Needed: 2,000 pistons a year for a single-acting air cylinder with a 16 mm bore and a 17.5 mm stroke, at up to 8 bar.

All positions run forward from the rear face, which rests on a flat ring of 12 mm inside diameter.
- Lip seal 16 x 10 x 2.55 mm, lips to the rear; air must reach them as soon as the piston lifts.
- Split guide ring 16 x 14 x 2 mm, carrying up to 34 N sideways.
- Split magnet ring 15.5 x 10 x 3 mm.
- Return spring, 13 mm inside, seated at 13.5 mm.
- Rubber stop washer, 10 mm outside, against the front face at 23.5 mm.
- Rod, 6 mm f7, with its shoulder at 21 mm. Its M4 stud reaches 8.5 mm further back, threaded beyond the first 1.5 mm.
- The rod is held against turning. The joint is tightened to 0.8 N m from the rear, and no air may pass through it.

A light, round piece with several grooves: turned from 6061-T6 bar, with a broached socket for a 5 mm key.

The lands are 15.7 mm, 0.15 mm clear of the bore all round, so the guide ring carries the side load: 34 N over 16 × 2 mm, about 1.1 MPa. Behind the seal the skirt drops to 15.4 mm to let air reach the lips.

A 12.6 mm collar centres the 13 mm spring. In front of it, the nose narrows to 10 mm to back the washer.

A 6 mm bore, 2.5 mm deep, centres the rod ahead of the M4 thread. At 0.8 N m the joint clamps with about 0.8 / (0.2 × 0.004) = 1,000 N, against 161 N from the air at 8 bar.

Thread and socket are both blind. Their drill points leave about 3.5 mm of solid metal between them, so air can't leak through.

The model, in FreeCAD:

```python
"""Piston."""

import math
import FreeCAD as App
import Part
from FreeCAD import Vector

BARREL_Z = 13
BARREL_L = 55
NECK_Z = BARREL_Z + BARREL_L
BORE_D = 16  # H8, honed to Ra 0.2 for the lip seal
PLUG_L = 7  # how far cap and head reach into the barrel
EDGE = 0.2  # broken edges
STROKE = 17.5
HOLE_CHAMFER = 0.3  # lead-in for the rod
SPRING_SEAT_L = 3
SEAT_Z = NECK_Z - PLUG_L + SPRING_SEAT_L
BUSH_FLANGE_T = 1
BUMPER_D = 10
BUMPER_T = 2
BUMPER_Z = SEAT_Z - BUSH_FLANGE_T - STROKE - BUMPER_T
PISTON_Z = BARREL_Z + PLUG_L
PISTON_D, PISTON_L = 15.7, BUMPER_Z - PISTON_Z  # the lands stay clear of the bore
SKIRT_D, SKIRT_L = 15.4, 2.5  # lets the air reach the seal's lips
LAND_W = 0.9
GROOVE_D, SEAL_GROOVE_W, MAGNET_GROOVE_W = 10, 3, 3.1
RING_GROOVE_D, RING_GROOVE_W = 14, 2.1
CROWN_L = 13.5  # up to the spring seat
COLLAR_D, COLLAR_L = 12.6, 1.5  # centres the spring
NOSE_D = BUMPER_D  # carries the bumper
END_CHAMFER, LAND_CHAMFER = 0.5, 0.3
ROD_SEAT_D, ROD_SEAT_L = 6, 2.5  # bored H7, centres the piston on the rod
TAP_L, TAP_DRILL_D, TAP_DRILL_L = 9.8, 3.3, 11  # from the seat's floor; blind, so that no air passes
SOCKET_AF, SOCKET_L = 5.1, 4  # for a 5 mm hexagon key, ISO 2936
SOCKET_DRILL_D, SOCKET_DRILL_L = 5.2, 5
DRILL_POINT = 140
RING_GROOVE_Z = SKIRT_L + SEAL_GROOVE_W + LAND_W
MAGNET_GROOVE_Z = RING_GROOVE_Z + RING_GROOVE_W + LAND_W
STUD_D = 4


def half_section(outline):
    """The face in the XZ plane that a turned piece is revolved from; outline is [(radius, z), ...]."""
    points = [Vector(r, 0, z) for r, z in outline]
    return Part.Face(Part.makePolygon(points + points[:1]))


def drilled_end(d, z, way):
    """The end of a drilled hole in a half section, from its wall to its point."""
    return [(d / 2, z), (0, z + way * d / 2 / math.tan(math.radians(DRILL_POINT / 2)))]


floor, collar = PISTON_L - ROD_SEAT_L, CROWN_L + COLLAR_L
rear = [*reversed(drilled_end(SOCKET_DRILL_D, SOCKET_DRILL_L, 1)), (SOCKET_DRILL_D / 2, END_CHAMFER), (SOCKET_DRILL_D / 2 + END_CHAMFER, 0)]
crown = [(SKIRT_D / 2 - END_CHAMFER, 0), (SKIRT_D / 2, END_CHAMFER), (SKIRT_D / 2, SKIRT_L), (PISTON_D / 2, SKIRT_L),
         (PISTON_D / 2, CROWN_L - LAND_CHAMFER), (PISTON_D / 2 - LAND_CHAMFER, CROWN_L)]
nose = [(COLLAR_D / 2, CROWN_L), (COLLAR_D / 2, collar), (NOSE_D / 2, collar + (COLLAR_D - NOSE_D) / 2),
        (NOSE_D / 2, PISTON_L - EDGE), (NOSE_D / 2 - EDGE, PISTON_L)]
seat = [(ROD_SEAT_D / 2 + HOLE_CHAMFER, PISTON_L), (ROD_SEAT_D / 2, PISTON_L - HOLE_CHAMFER), (ROD_SEAT_D / 2, floor), (STUD_D / 2, floor),
        (STUD_D / 2, floor - TAP_L), (TAP_DRILL_D / 2, floor - TAP_L), *drilled_end(TAP_DRILL_D, floor - TAP_DRILL_L, -1)]
piston = half_section(rear + crown + nose + seat).revolve(Vector(0, 0, 0), Vector(0, 0, 1), 360)
for z, d, width in ((SKIRT_L, GROOVE_D, SEAL_GROOVE_W), (RING_GROOVE_Z, RING_GROOVE_D, RING_GROOVE_W), (MAGNET_GROOVE_Z, GROOVE_D, MAGNET_GROOVE_W)):
    base = Vector(0, 0, z)
    groove = Part.makeCylinder(BORE_D, width, base).cut(Part.makeCylinder(d / 2, width, base))
    piston = piston.cut(groove)

# hexagon socket
corner_r = SOCKET_AF / 2 / math.cos(math.radians(30))
corners = [Vector(corner_r * math.cos(math.radians(a)), corner_r * math.sin(math.radians(a)), 0) for a in range(0, 360, 60)]
socket = Part.Face(Part.makePolygon(corners + corners[:1])).extrude(Vector(0, 0, SOCKET_L))
piston = piston.cut(socket).removeSplitter()

result = piston
Part.show(result)
```
